- Takes the drive from the motor in a small steering servo and passes it to the second stage.
- Runs loose on a fixed 1.5 mm hardened pin. Heights Z from the servo's bottom; mm.
- Motor pinion: brass, 9 teeth, module 0.3, 20°, shift +0.45, centres 8.85, Z 21.0 to 23.3. Reduction 50:9.
- Driven wheel: 51 teeth, module 0.3, shift -0.23, centres 9.2, Z 23.5 to 25.0. Reduction 51:10.
- It rests on a boss with its top at Z 22.1. Another gear on the same pin starts at Z 25.3.
- A fixed wall beside the motor pinion stands 7.8 from the axis, and the gear must drop past it.
- 2,380 rpm, reversing all the time; 9 mN m at stall. Grease, up to 60 °C.
- 200,000 needed each year.

Fast and lightly loaded: the motor pinion pushes with about 1.3 N. Plain nylon runs quietly here, and without glass fibre it does not wear the brass teeth. It is moulded in one shot, with both sets of teeth and the bore in the same mould half so that they run true to each other.

The large wheel has 50 teeth with a 1 mm face. Its profile shift of -0.45 cancels the motor pinion's +0.45, which keeps the centres at 8.85 mm. It also keeps the wheel to 15.3 mm across, so the gear drops past the wall with 0.15 mm to spare.

The small set has 10 teeth shifted +0.4 against undercut, which leaves 0.48 mm of nylon between root and bore. It is 2.05 mm tall, covering the partner's full face and ending 0.05 mm below the next gear. The bore is 1.53 mm with a lead-in at the bottom, where the standing pin enters.

The model, in CadQuery:

```python
"""First gear."""

from math import acos, cos, pi, radians, sin, tan
import cadquery as cq

LEAD_IN = 0.3
STAGE_1 = (0.3, 9, 50, 0.45, -0.45, 0.18)
STAGE_2 = (0.3, 10, 51, 0.4, -0.23, 0.14)
PRESSURE_ANGLE, PINION_DEPTH, WHEEL_DEPTH = 20, 2.25, 2.35  # tooth depths in modules; the wheels have full round roots
FACE_1 = 1
FACE_2 = 1.5
WHEEL_GAP = 0.3
END_PLAY = 0.1
RUN_PLAY = 0.03
WHEEL_1_Z = 22.2
WHEEL_2_Z = WHEEL_1_Z + FACE_1 + WHEEL_GAP
WHEEL_4_Z = WHEEL_2_Z + FACE_2 + WHEEL_GAP
PIN_D = 1.5
PIN_BORE = PIN_D + RUN_PLAY


def polar(radius, angle):
    return radius * cos(angle), radius * sin(angle)


def turned(points):
    """A half section (radius, z) revolved about the upright axis."""
    return cq.Workplane("XZ").polyline(points).close().revolve(360, (0, 0), (0, 1))


def tip_radius(module, count, shift):
    return module * (count / 2 + 1 + shift)


def teeth(z, module, count, shift, depth, thinning=0):
    """An involute gear with round roots; one tooth is centred on +X."""
    alpha = radians(PRESSURE_ANGLE)
    base, tip = module * count / 2 * cos(alpha), tip_radius(module, count, shift)
    root, form = tip - depth * module, tip - 2.05 * module
    start = max(base, form)

    def half_angle(r):
        roll = acos(min(base / r, 1))
        return (pi / 2 + 2 * shift * tan(alpha) - thinning) / count + tan(alpha) - alpha - tan(roll) + roll

    radii = [start + (tip - start) * (k / 4) ** 1.5 for k in range(5)]
    foot, land, pitch = half_angle(start), half_angle(tip), 2 * pi / count
    outline = cq.Workplane("XY", origin=(0, 0, z)).moveTo(*polar(form, -foot))
    for middle in (k * pitch for k in range(count)):
        if form < start:
            outline = outline.lineTo(*polar(start, middle - foot))
        outline = (
            outline
            .spline([polar(r, middle - half_angle(r)) for r in radii[1:]], includeCurrent=True)
            .threePointArc(polar(tip, middle), polar(tip, middle + land))
            .spline([polar(r, middle + half_angle(r)) for r in radii[-2::-1]], includeCurrent=True)
        )
        if form < start:
            outline = outline.lineTo(*polar(form, middle + foot))
        outline = outline.threePointArc(polar(root, middle + pitch / 2), polar(form, middle + pitch - foot))
    return outline.close()


def pinion_teeth(z, stage):
    module, count, _, shift, _, _ = stage
    return teeth(z, module, count, shift, PINION_DEPTH)


def wheel_teeth(z, stage):
    """The backlash comes off the wheel."""
    module, _, count, _, shift, backlash = stage
    return teeth(z, module, count, shift, WHEEL_DEPTH, backlash)


def pin_bore(z0, z1):
    """With a lead-in below, where the standing pin enters."""
    r = PIN_BORE / 2
    return turned([(0, z0), (r + LEAD_IN, z0), (r, z0 + LEAD_IN), (r, z1), (0, z1)])


top = WHEEL_4_Z - END_PLAY / 2
wheel = wheel_teeth(WHEEL_1_Z, STAGE_1).extrude(FACE_1)
pinion = pinion_teeth(WHEEL_1_Z + FACE_1, STAGE_2).extrude(top - WHEEL_1_Z - FACE_1)

result = wheel.union(pinion).cut(pin_bore(WHEEL_1_Z, top))
```
